The uprights of our weight rack are open steel tubes, and their tops need closing: the short ones end at hand height, where a raw sawn edge would cut.

The tube is 75 mm square outside with a 2 mm wall and 5 mm outside corner radii. The closure is permanent and must not overhang the tube. It carries no working load beyond a knock from a weight plate. After joining, the upright is washed and oven cured, so liquid and hot air need a way through. Each rack has four uprights, which makes 20,000 closures a year.

A welded plate of S235 is permanent and goes through the wash and oven with the tube. It is 73 mm square, so the tube's edge shows 1 mm all round. That step gives the weld a corner to lie in and keeps the plate from overhanging. The corners have a 4 mm radius, which follows the tube's 5 mm at the same 1 mm inset.

The thickness is 3 mm. A 10 mm hole in the middle lets hot air out during welding and curing, and lets the wash through.

At 20,000 a year a die pays: hole and outline are pierced and blanked, and tumbling takes off the burrs before welding. The plate is symmetrical, so it cannot be put on the wrong way round.

CAD program (CadQuery, mm):

```python
"""Top plate."""

import cadquery as cq

TUBE_R = 5
PLATE = 3
VENT_D = 10
TOP_PLATE_W = 73
length = TOP_PLATE_W
width = TOP_PLATE_W
thickness = PLATE
corner = TUBE_R - 1

result = (
    cq.Workplane("XY")
    .box(length, width, thickness, centered=(True, True, False))
    .edges("|Z")
    .fillet(corner)
    .faces(">Z")
    .workplane()
    .hole(VENT_D)
)
```
